Design the runner for a spill tray that hangs under a machine's base plate. Two are used per machine, one on each side of the tray, so 1,600 a year.

Heights are measured down from the base plate's underside. The counter is at 35 mm. A drain pipe ends at 3 mm and the head of a base screw at 3.1 mm, and the tray's rim has to pass below both. The tray is 25 mm deep and made of 0.8 mm sheet. It is 240 mm over its walls, with a lip 8 mm wide along each side at the rim, 256 mm over the lips. It slides out sideways by hand over 105 mm, and weighs 0.9 kg when full. Along the travel the base has 110 mm of free room.

Grease and water drip here, and fingers reach in to clean.

A strip with two opposite bends does the whole job: a foot against the base, a short web, and a ledge under the tray's lip. It is 1 mm stainless 304, laser cut, joggled on the brake and tumbled so that it does not cut fingers. Turned half round, the same piece serves the other side.

The ledge lies 4.5 mm below the base. The rim's top is then at 3.7 mm, which is 0.7 mm under the pipe and 0.6 mm under the screw's head, and the tray's bottom stays 6.3 mm above the counter.

The ledge is 8 mm wide. With 1.2 mm of side play at each lip it carries 6.8 mm of it. Even if one rail's 4.5 N bears on the last 10 mm of its edge, the stress is 4.5 × 8/(10 × 1²/6) = 22 MPa.

The 10 mm foot has 8 mm of flat for spot welds. The rail is 100 mm long, inside the free room.

CAD program (build123d, mm):

```python
"""Tray rail. The rails of the machine's grease filter have the same section: the filter's 4 mm and its 0.5 mm of play set the drop."""

from build123d import *

FILTER = (156, 240, 4)
FILTER_PLAY = 0.5
RAIL_T = 1
RAIL_FOOT = 10
RAIL_LIP = 8
TRAY_RAIL_L = 100


def outline(corners):
    face = Face(Wire.make_polygon([c[:2] for c in corners]))
    for x, y, radius in (c for c in corners if len(c) == 3):
        face = face.fillet_2d(radius, [face.vertices().sort_by_distance((x, y, 0))[0]])
    return face


def folded(line, t):
    """The section of a sheet along its middle line, with an inside radius of one thickness."""
    ways = [(Vector(b) - Vector(a)).normalized() for a, b in zip(line, line[1:])]
    sides = {1: [], -1: []}
    for point, before, after in zip(line, ways[:1] + ways, ways + ways[-1:]):
        out = Vector(0, 0, 1).cross(before + after) * (t / 2 / (1 + before.dot(after)))
        turn = before.cross(after).Z
        for side, corners in sides.items():
            p = Vector(point) + out * side
            corners.append((p.X, p.Y) if abs(turn) < 1e-6 else (p.X, p.Y, t if turn * side > 0 else 2 * t))
    return sides[1] + sides[-1][::-1]


def slab(plane, corners, start, end, mode=Mode.ADD):
    """Extrudes an outline between two distances from a plane."""
    extrude(plane.offset(start) * outline(corners), amount=end - start, dir=plane.z_dir, mode=mode)


ZX = Plane((0, 0, 0), x_dir=(1, 0, 0), z_dir=(0, -1, 0))
length = TRAY_RAIL_L

t, drop = RAIL_T, FILTER[2] + FILTER_PLAY
with BuildPart() as rail:
    slab(ZX, folded([(RAIL_FOOT, -t / 2), (t / 2, -t / 2), (t / 2, -drop - t / 2), (-RAIL_LIP, -drop - t / 2)], t), -length / 2, length / 2)

result = rail.part
```
